This is the front half of a spray head's housing; the rear half closes it at y = 0. x points to the crop, y rearward, z up along the pod, from the head's middle. At mid-swing the head leans back, and x points 17 degrees above level.

- The head turns on an M8 stud along y at x = -15, z = 0. It is clamped against a 24 mm friction washer at y = -36.
- A fixed 6 mm pin, 16 mm from the stud on the side away from the crop and 0.4 mm lower in z at mid-swing, reaches 6 mm past the washer. It must limit aiming to 30 degrees each way.
- Nozzle body: 30 mm across, along x at z = 44, from x = -6 to 22. Its 18 mm thread carries a 44 mm cap from x = 27.
- A 20 mm valve hangs below it at x = 8.
- Plant sensor: 22 mm, along x at z = -38, from x = 20 to 34, with a 25 mm collar, 3 mm thick, at its back.
- Two M4 screws come from the rear half at (x, z) = (-16, 66) and (16, -62).
- Hose and cable enter from below. Mist gets in and must run out.
- 100 a year.

The inside is all pockets at right angles to each other, and 100 a year won't pay for a mould. I print it in PA12 powder, which needs no supports, and paint it.

The housing is a pod 155 mm high and about 70 across, with a 2.5 mm wall. Ribs reach in only where something is held. Each pocket is half a bore, 0.4 mm over its part, so nozzle body, valve and sensor are laid in and trapped when the rear half closes. A wider groove catches the sensor's collar.

The clamping force needs a solid path, so a boss runs from the washer's face at y = -36 to the joint, round an 8.4 mm bore. A curved groove in that face, 6.6 mm wide and 7 deep, takes the stop pin with 1 mm to spare and ends the swing at 30 degrees.

The M4 screws go into melted-in inserts in 5.6 mm holes, since printed threads wear. The usual M4 insert wants that size, and a 5 mm hole would be 0.6 mm too tight for it. A slot in the floor, on the side away from the crop, lets hose and cable in, and water out while the head points above level. Aimed 13 degrees below level, the lowest it goes, the slot alone would leave a pool about 9 mm deep on the crop side. So a 6 mm hole drains the floor there, at x = 20, y = -6, 3 mm clear of the joint.

The model, in FreeCAD:

```python
"""Right head front."""

import math
import FreeCAD as App
import Part
from FreeCAD import Vector

ARCH_D = 22
ARCH_R = 170
ARCH_TOP = 1380
CROWN_Z = ARCH_TOP - ARCH_D / 2 - ARCH_R
HEAD_AT, HEAD_LEAN, HEAD_SWING, HEAD_D, HEAD_H, HEAD_WALL = (179, 1259), 17, 30, 70, 155, 2.5  # HEAD_AT: the pivot
HEAD_PIVOT = -15
HEAD_BOSS = 36
STOP_PIN_D = 6
STOP_PIN_R = 16
CAP_D = 44
CAP_X = 27
NOZZLE_Z = 44
NOZZLE_D = 30
NOZZLE_FLAT = 11
NOZZLE_THREAD = (18, 1.5)
NOZZLE_BACK = -6
NOZZLE_SHOULDER = 22
INLET_X = 8
HEAD_SCREWS, PLANT_SENSOR = [(-16, 66), (16, -62)], (22, 20, 34, -38)  # the sensor's diameter, back, face and height
WAY = {"X": Vector(1, 0, 0), "Y": Vector(0, 1, 0), "Z": Vector(0, 0, 1)}
TURN = {"X": App.Rotation(Vector(1, 1, 1), 120), "Y": App.Rotation(Vector(1, 0, 0), 90), "Z": App.Rotation()}


def rounded(points):
    """A face through corners (u, v) or (u, v, radius)."""
    corners, stops = [Vector(p[0], p[1], 0) for p in points], []
    for k, corner in enumerate(corners):
        r = points[k][2] if len(points[k]) > 2 else 0
        if not r:
            stops.append((corner,))
            continue
        a = (corners[k - 1] - corner).normalize()
        b = (corners[(k + 1) % len(corners)] - corner).normalize()
        half = a.getAngle(b) / 2
        middle = (a + b).normalize()
        stops.append((corner + a * (r / math.tan(half)), corner + middle * (r / math.sin(half) - r), corner + b * (r / math.tan(half))))
    edges = []
    for a, b in zip(stops, stops[1:] + stops[:1]):
        if len(a) == 3:
            edges.append(Part.Arc(*a).toShape())
        if (a[-1] - b[0]).Length > 1e-6:
            edges.append(Part.LineSegment(a[-1], b[0]).toShape())
    return Part.Face(Part.Wire(edges))


def oblong(w, h, r=0, centre=(0, 0)):
    return rounded([(centre[0] + i * w / 2, centre[1] + j * h / 2, r) for i, j in ((1, 1), (-1, 1), (-1, -1), (1, -1))])


def disc(d, centre=(0, 0)):
    return Part.Face(Part.Wire(Part.Circle(Vector(centre[0], centre[1], 0), Vector(0, 0, 1), d / 2).toShape()))


def beside(points, gap):
    """An open line of corners moved to its left; their radii follow."""
    corners, moved = [Vector(p[0], p[1], 0) for p in points], []
    ways = [(b - a).normalize() for a, b in zip(corners, corners[1:])]
    for p, corner, a, b in zip(points, corners, ways[:1] + ways, ways + ways[-1:]):
        scale = gap / (1 + a.dot(b))
        r = p[2] - math.copysign(1, a.cross(b).z) * gap if len(p) > 2 else 0
        moved.append((corner.x - (a.y + b.y) * scale, corner.y + (a.x + b.x) * scale, r))
    return moved


def pull(face, axis, start=-1000, end=1500):
    """Extrudes a face along an axis. Its (u, v) are (y, z) for X, (x, z) for Y and (x, y) for Z."""
    placed = face.transformed(App.Placement(WAY[axis] * start, TURN[axis]).toMatrix())
    return placed.extrude(WAY[axis] * (end - start))


def holes(d, centres=((0, 0),), axis="Z", start=-1000, end=1500):
    return [pull(disc(d, c), axis, start, end) for c in centres]


def spin(profile):
    """Revolves corners (radius, z) about Z."""
    face = rounded(profile).transformed(App.Placement(Vector(0, 0, 0), TURN["Y"]).toMatrix())
    return face.revolve(Vector(0, 0, 0), Vector(0, 0, 1), 360)


LUG_TURN = math.degrees(math.atan2(HEAD_AT[1] - CROWN_Z, HEAD_AT[0]))
POD = [(0, -HEAD_H / 2), (HEAD_D / 2 - 1, -HEAD_H / 2, 16), (HEAD_D / 2 + 1, 0, 900), (HEAD_D / 2, HEAD_H / 2, 16), (0, HEAD_H / 2)]
DRIP_VALVE_D = 20
DRIP_VALVE_TOP = NOZZLE_Z - NOZZLE_FLAT


def pod(wall):
    return spin(beside(POD, wall))


def polar(r, angle):
    return Vector(r * math.cos(math.radians(angle)), r * math.sin(math.radians(angle)), 0)


def stop_groove():
    """The way of the lug's stop pin over the head's swing."""
    middle, w = 180 + LUG_TURN - HEAD_LEAN, STOP_PIN_D + 0.6
    swing = HEAD_SWING - math.degrees(0.3 / STOP_PIN_R)
    first, last = middle - swing, middle + swing
    inner, outer = STOP_PIN_R - w / 2, STOP_PIN_R + w / 2
    arcs = [
        (polar(outer, first), polar(outer, middle), polar(outer, last)),
        (polar(outer, last), polar(STOP_PIN_R, last) + polar(w / 2, last + 90), polar(inner, last)),
        (polar(inner, last), polar(inner, middle), polar(inner, first)),
        (polar(inner, first), polar(STOP_PIN_R, first) + polar(w / 2, first - 90), polar(outer, first)),
    ]
    pivot = Vector(HEAD_PIVOT, 0, 0)
    return Part.Face(Part.Wire([Part.Arc(*[pivot + q for q in arc]).toShape() for arc in arcs]))


STOP_GROOVE = stop_groove()
side = -1

sensor_d, sensor_back, _, sensor_z = PLANT_SENSOR
boss = oblong(28, 38, 8, (HEAD_PIVOT - 9, 0))

p = pod(0).fuse(pull(boss, "Y", side * 12, side * HEAD_BOSS))
p = p.cut(pod(HEAD_WALL))

webs = pull(disc(CAP_D + 7, (0, NOZZLE_Z)), "X", NOZZLE_SHOULDER + 0.2, HEAD_D).multiFuse([
    pull(disc(sensor_d + 8, (0, sensor_z)), "X", sensor_back - 3, HEAD_D + 1),
    *holes(13, HEAD_SCREWS, "Y", 0, side * HEAD_BOSS),
    pull(oblong(8, NOZZLE_D + 6, 0, (NOZZLE_BACK, NOZZLE_Z)), "Y", 0, side * HEAD_BOSS),
    pull(oblong(DRIP_VALVE_D + 6, 4, 0, (INLET_X, DRIP_VALVE_TOP - 18)), "Y", 0, side * HEAD_BOSS),
    pull(boss, "Y", side * 24, side * HEAD_BOSS),
])
webs = webs.removeSplitter().common(pod(1))

p = p.fuse(webs).removeSplitter()
p = p.fuse(pull(disc(24, (HEAD_PIVOT, 0)), "Y", side * 22, side * HEAD_BOSS))
p = p.fuse(pull(disc(16, (HEAD_PIVOT, 0)), "Y", 0, side * 22))
p = p.common(pull(oblong(200, 200), "Y", 0, side * 100)).removeSplitter()

cuts = [
    *holes(CAP_D + 2, [(0, NOZZLE_Z)], "X", start=CAP_X - 1.5),  # the cap's well
    *holes(NOZZLE_THREAD[0] + 0.5, [(0, NOZZLE_Z)], "X", start=0),
    *holes(NOZZLE_D + 0.4, [(0, NOZZLE_Z)], "X", NOZZLE_BACK - 0.2, NOZZLE_SHOULDER + 0.2),
    *holes(DRIP_VALVE_D + 0.4, [(INLET_X, 0)], "Z", 0, DRIP_VALVE_TOP),
    *holes(sensor_d + 0.4, [(0, sensor_z)], "X", start=sensor_back - 0.2),
    *holes(sensor_d + 3.4, [(0, sensor_z)], "X", sensor_back - 0.2, sensor_back + 3.2),  # traps the sensor's collar
    *holes(12, [(0, sensor_z)], "X", start=0),
    *holes(8.4, [(HEAD_PIVOT, 0)], "Y"),
    pull(oblong(24, 18, 4, (-HEAD_D / 2 + 2, 0)), "Z", end=-44),  # way in for tube and cable, and the pod's drain
    pull(STOP_GROOVE, "Y", side * (HEAD_BOSS - 7), side * HEAD_D),
    *holes(5.6, HEAD_SCREWS, "Y", 0, side * 10),  # for melted-in M4 inserts
    *holes(6, [(20, side * 6)], end=-70),  # drains the crop side while the head points below level
]
for tool in cuts:
    p = p.cut(tool)

result = p.removeSplitter()
Part.show(result)
```
